On a toy quadcopter, a small motor drives each rotor five times slower through one pair of gears, and this is the gear on the motor. The two shafts are parallel and 10.8 mm apart; teeth are module 0.3 with a 20° pressure angle. The rotor's acetal gear will be cut to match and carries the backlash. Measured from the free end of the motor's shaft, that gear's teeth lie between 0.3 and 2.2 mm, and the motor's nose begins at 4.5 mm. The shaft is 1.0 mm thick with a knurled end. It gives at most 1.3 mN·m and turns at up to 50,000 rpm, in dust and without grease. The year's need is 800,000.

Centres of 10.8 mm at module 0.3 allow 2 × 10.8 / 0.3 = 72 teeth, and a ratio of five splits them 12 to 60. Twelve standard teeth at 20° would be undercut, so the profile is shifted outward by 0.3 module, which just avoids it. The tip diameter becomes 4.38 mm.

I mould it in PA6, because nylon runs dry against acetal better than acetal against itself. The peak tooth force is 1.3 / 1.8 = 0.72 N. At the tip of a tooth 0.7 mm high and 0.49 mm thick at its root, that is 6 × 0.72 × 0.7 / (1.9 × 0.49²) = 7 MPa, which is low for nylon.

The face is 2.8 mm wide, so it overlaps the other gear by 0.3 mm at one end and 0.6 mm at the other and forgives errors in pressing. The bore is 0.97 mm for a press fit on the knurl, with a lead-in on the motor's side. A full 1 mm of nylon remains between bore and tooth roots.

CAD program (CadQuery, mm):

```python
"""Pinion."""

import math
import cadquery as cq

MODULE = 0.3
PINION_TEETH = 12
SHIFT = 0.3
MOTOR_SHAFT = 1
PINION_FACE = 2.8
PRESS = 0.03


def polar(radius, degrees):
    return (radius * math.cos(math.radians(degrees)), radius * math.sin(math.radians(degrees)))


def spur(teeth, shift, thinned):
    """An involute spur gear's outline at 20 degrees, with a tooth on +x."""
    pitch, pressure = MODULE * teeth / 2, math.radians(20)
    base, tip, root = pitch * math.cos(pressure), pitch + MODULE * (1 + shift), pitch - MODULE * (1.35 - shift)
    involute = lambda a: math.tan(a) - a
    thick = MODULE * (math.pi / 2 + 2 * shift * math.tan(pressure)) - thinned
    half = lambda r: math.degrees(thick / (2 * pitch) + involute(pressure) - involute(math.acos(min(base / r, 1))))
    radii = (root, (root + tip) / 2, tip)
    outline = cq.Workplane("XY").moveTo(*polar(root, -half(root)))
    for k in range(teeth):
        at, following = 360 * k / teeth, 360 * (k + 1) / teeth
        rising, falling = [polar(r, at - half(r)) for r in radii], [polar(r, at + half(r)) for r in radii[::-1]]
        outline = outline.threePointArc(*rising[1:]).lineTo(*falling[0]).threePointArc(*falling[1:])
        if k < teeth - 1:
            outline = outline.lineTo(*polar(root, following - half(root)))
    return outline.close()


def make_pinion():
    r = (MOTOR_SHAFT - PRESS) / 2
    return (
        spur(PINION_TEETH, SHIFT, 0)
        .extrude(PINION_FACE)
        .faces(">Z")
        .workplane(origin=(0, 0, PINION_FACE))
        .cskHole(2 * r, 2 * (r + 0.2), 90)
    )


result = make_pinion()
```
